At the elbow of a palletizing robot a rocking plate passes the pull of one levelling rod on to another, so that the tool stays level.

Datum: the elbow axis, with widths measured to the right of the arm's mid-plane.
- *Hub:* it rides on the elbow shaft's 40 mm end, on two 40 × 68 × 19 mm taper bearings. The shaft ends at 249.5 mm. Inward of 194 it is 52 mm thick, for a 52 × 68 × 8 mm seal in the hub, and its 80 mm collar ends at 180. The fork's cap ends at 179, and its screw heads at 187; these stand outside a 143 mm circle.
- *Front rod:* pin 260 mm ahead and 250 up. The rod's eye ends at 155 mm.
- *Rear rod:* pin 470 mm behind and 250 up. That eye ends at 203 mm.

Each rod pulls up to 6 kN. The front one's middle is at 130 mm. Dusty hall; 200 a year.

Three bosses on different levels have to be tied together stiffly. A ductile iron sand casting does it in one piece: a 40 mm thick plate, pocketed from both sides to a 12 mm web, so that the metal stays in the rim.

All three bosses end on one outer plane, at 254 mm, and are faced together. Inward they differ. The rear one is 48 mm long and the front one 96, because the front rod runs closer to the arm. Each stops 3 mm from its rod's eye.

The front rod pulls 92 mm beside the bearings' middle, and would tilt the plate. I set the bearings back to back, with an 18 mm shoulder between them. Their pressure centres are then about 48 mm apart, and the front rod alone loads the nearer one with 6 × 116 / 48 = 14.5 kN.

The hub is 136 mm across, to pass inside the cap's screw heads, and 72 mm long, which leaves 3 mm to the cap and 2 to the shaft's collar. Its two seats are bored in line.

The model, in build123d:

```python
"""Triangular plate."""

import math
from collections import namedtuple
from build123d import *

RIGHT = 1
DRAFT = 1
POCKET_DRAFT = 5
LEAD_IN = 1  # chamfer at the mouth of a bored seat
PITCH = {3: 0.5, 4: 0.7, 5: 0.8, 6: 1, 8: 1.25, 10: 1.5, 12: 1.75, 16: 2, 20: 2.5, 24: 3}
TOOLING_HOLE = 8  # the large castings are screwed to the machine's table through these
REAR_LEVER, FRONT_LEVER = (470, 250), (-260, 250)  # short sides of the two levelling parallelograms
Taper = namedtuple("Taper", "code bore od t cup roller count grams abutment")  # abutment: the least bore behind the cup that clears the cage
B30, B40 = Taper(32006, 30, 55, 17, 13, 5.9, 19, 170, 48), Taper(32008, 40, 68, 19, 14.5, 6.6, 22, 270, 60)
Pivot = namedtuple("Pivot", "name bearing seal width cap_d cap_pcd cap_m washer flange_d flange_pcd flange_m boss")
SMALL = Pivot("Small", B30, (35, 47, 7), 50, 88, 72, 5, 36, 70, 54, 6, 90)
LARGE = Pivot("Large", B40, (48, 62, 8), 56, 106, 88, 6, 46, 90, 70, 8, 112)
CAP_SPIGOT = 4
CAP_SCREWS = 6
PIN_SCREWS = 4
EYE_GAP = 3
BOSS_L = 48
LONG_BOSS_L = 96
REAR_ROD_Y = 178
OUTER_Y = REAR_ROD_Y + SMALL.width / 2 + EYE_GAP + BOSS_L  # outer plane, on which all three bosses end
TRIANGLE = [(0, 0, 62), (*REAR_LEVER, 42), (90, 1150, -900), (*FRONT_LEVER, 42)]
TRIANGLE_POCKET_CORNERS = [(5, 45, 60), (335, 228, 10), (90, 212, 600), (-180, 228, 12)]
TRIANGLE_T, TRIANGLE_WEB, TRIANGLE_HUB_D = 40, 12, 136
TRIANGLE_HUB_L = 72
HUB_SPACER_L = 18
TRIANGLE_TOOLING = [(-95, 185), (190, 185)]
Holes = namedtuple("Holes", "frames d depth tap tap_depth pitch sink ream", defaults=(0, 0, 0, 0, False))
Seat = namedtuple("Seat", "frame face steps")  # a faced boss with bores: (diameter, depth), ...
FLIP = Rot(180, 0, 0)


def lift(z):
    return Pos(0, 0, z)


def side(at, y, way):
    return Location(Plane((at[0], y, at[1]), x_dir=(1, 0, 0), z_dir=(0, way, 0)))


def ring(frame, pcd, count, phase=0):
    return [frame * Rot(0, 0, phase + 360 * k / count) * Pos(pcd / 2, 0) for k in range(count)]


def tapped(frames, m, depth, pitch=None, run_out=3):
    pitch = pitch or PITCH[m]
    return Holes(frames, round(m - pitch + 0.01, 1), depth + run_out * pitch, m, depth, pitch)


def cap_holes(p, frame):
    return tapped(ring(frame, p.cap_pcd, CAP_SCREWS), p.cap_m, 13)


def pin_holes(p, frame, length):
    return [Holes([frame], p.seal[0], length + 1, sink=p.seal[0] + 2 * LEAD_IN, ream=True), tapped(ring(frame, p.flange_pcd, PIN_SCREWS, 45), p.flange_m, 18)]


def rounded(corners):
    """The circles that round a polygon's corners."""
    circles = []
    for k, (x, z, r) in enumerate(corners):
        here = Vector(x, z)
        back, ahead = ((Vector(*corners[j % len(corners)][:2]) - here).normalized() for j in (k - 1, k + 1))
        centre = here + (back + ahead) * (r / abs(ahead.cross(back).Z))
        circles.append((centre.X, centre.Y, math.copysign(r, ahead.cross(back).Z)))
    return circles


def normal(circles, k):
    """Direction in which the straight side after circle k faces."""
    (x0, z0, r0), (x1, z1, r1) = circles[k], circles[(k + 1) % len(circles)]
    return math.atan2(z1 - z0, x1 - x0) - math.acos((r0 - r1) / math.hypot(x1 - x0, z1 - z0))


ORIGIN = (0, 0)
TRIANGLE_Y = OUTER_Y - LARGE.width / 2
TRIANGLE_HUB, TRIANGLE_REAR, TRIANGLE_FRONT = (side(at, OUTER_Y, RIGHT) for at in (ORIGIN, REAR_LEVER, FRONT_LEVER))
HUB_CUPS = (CAP_SPIGOT + B40.t, CAP_SPIGOT + B40.t + HUB_SPACER_L)  # depth of each side of the shoulder between the cups
TRIANGLE_SEATS = [Seat(TRIANGLE_HUB, TRIANGLE_HUB_D - 1, [(B40.od, HUB_CUPS[0]), (B40.abutment, HUB_CUPS[1] + 0.5)]), Seat(TRIANGLE_REAR, SMALL.boss - 1, []), Seat(TRIANGLE_FRONT, SMALL.boss - 1, []),
                  Seat(TRIANGLE_HUB * lift(-TRIANGLE_HUB_L) * FLIP, TRIANGLE_HUB_D - 1.5, [(B40.od, TRIANGLE_HUB_L - HUB_CUPS[1])])]
TRIANGLE_CLAMPS = [Holes([side(p, TRIANGLE_Y + TRIANGLE_WEB / 2, RIGHT) for p in TRIANGLE_TOOLING], TOOLING_HOLE, TRIANGLE_WEB + 1)]
TRIANGLE_HOLES = [cap_holes(LARGE, TRIANGLE_HUB), *pin_holes(SMALL, TRIANGLE_REAR, BOSS_L), *pin_holes(SMALL, TRIANGLE_FRONT, LONG_BOSS_L)]


def outline(circles, inset=0):
    with BuildSketch() as shape:
        with BuildLine():
            for k, (x, z, r) in enumerate(circles):
                before, after = normal(circles, k - 1), normal(circles, k)
                sweep_by = (after - before) % math.tau - (math.tau if r < 0 else 0)
                arc = [(x + (r - inset) * math.cos(a), z + (r - inset) * math.sin(a)) for a in (before, before + sweep_by / 2, after)]
                nx, nz, nr = circles[(k + 1) % len(circles)]
                ThreePointArc(*arc)
                Line(arc[2], (nx + (nr - inset) * math.cos(after), nz + (nr - inset) * math.sin(after)))
        make_face()
    return shape.face()


def disc(at, r):
    with BuildSketch() as shape:
        with Locations(at):
            Circle(r)
    return shape.face()


def drafted(face, height, edge=0, draft=DRAFT):
    """A face drawn up along z with draft, its upper edge rounded."""
    with BuildPart() as half:
        extrude(face if face.normal_at().Z > 0 else -face, amount=height, taper=draft)
        if edge:
            fillet(half.faces().sort_by(Axis.Z)[-1].edges(), edge)
    return half.part


def slab(face, y0, y1, parting=0, edge=0):
    """A side outline from y0 to y1, drafted both ways from the parting."""
    plane = Plane.XZ.offset(-parting)
    with BuildPart() as body:
        if y0 < parting:
            add(plane * drafted(face, parting - y0, edge))
        if y1 > parting:
            add((plane * drafted(face, y1 - parting, edge)).mirror(plane))
    return body.part


def spun(points):
    with BuildPart() as body:
        with BuildSketch(Plane.XZ):
            Polygon(*points, align=None)
        revolve(axis=Axis.Z)
    return body.part


def solid_of(points):
    return spun([(0, points[0][1]), *points, (0, points[-1][1])])


def drills(holes):
    tools = []
    for h in holes:
        r, mouth = h.d / 2, (h.tap or h.d) / 2
        points = [(h.sink / 2, 1), (h.sink / 2, 0), (mouth, mouth - h.sink / 2)] if h.sink else [(mouth, 1)]
        points += [(mouth, -h.tap_depth), (r, -h.tap_depth)] if h.tap else []
        tool = spun([(0, 1), *points, (r, -h.depth), (0, -h.depth - 0.6 * r)])
        tools += [f * tool for f in h.frames]
    return tools


def bores(seats):
    tools = []
    for seat in (s for s in seats if s.steps):
        r = seat.steps[0][0] / 2
        points, top = [(r + LEAD_IN, 1), (r + LEAD_IN, 0)], LEAD_IN
        for d, depth in seat.steps:
            points, top = points + [(d / 2, -top), (d / 2, -depth)], depth
        tools.append(seat.frame * solid_of(points))
    return tools


def pockets(face, middle, width, web):
    """A drafted pocket in each side, down to the web."""
    one = Plane.XZ.offset(-middle - width / 2) * drafted(face, (width - web) / 2, 3, POCKET_DRAFT)
    return [one, one.mirror(Plane.XZ.offset(-middle))]


def triangle_casting():
    with BuildPart() as triangle:
        add(slab(outline(TRIANGLE), TRIANGLE_Y - TRIANGLE_T / 2, TRIANGLE_Y + TRIANGLE_T / 2, TRIANGLE_Y, 6))
        add(pockets(outline(rounded(TRIANGLE_POCKET_CORNERS)), TRIANGLE_Y, TRIANGLE_T, TRIANGLE_WEB), mode=Mode.SUBTRACT)
        for at, d, length in ((ORIGIN, TRIANGLE_HUB_D, TRIANGLE_HUB_L), (REAR_LEVER, SMALL.boss, BOSS_L), (FRONT_LEVER, SMALL.boss, LONG_BOSS_L)):
            add(slab(disc(at, d / 2), OUTER_Y - length, OUTER_Y, TRIANGLE_Y))
    return triangle.part


blank = triangle_casting()
seats = TRIANGLE_SEATS
holes = TRIANGLE_CLAMPS + TRIANGLE_HOLES

with BuildPart() as piece:
    add(blank)
    for tools in (bores(seats), *(drills([h]) for h in holes)):
        if tools:
            add(tools, mode=Mode.SUBTRACT)

result = piece.part
```
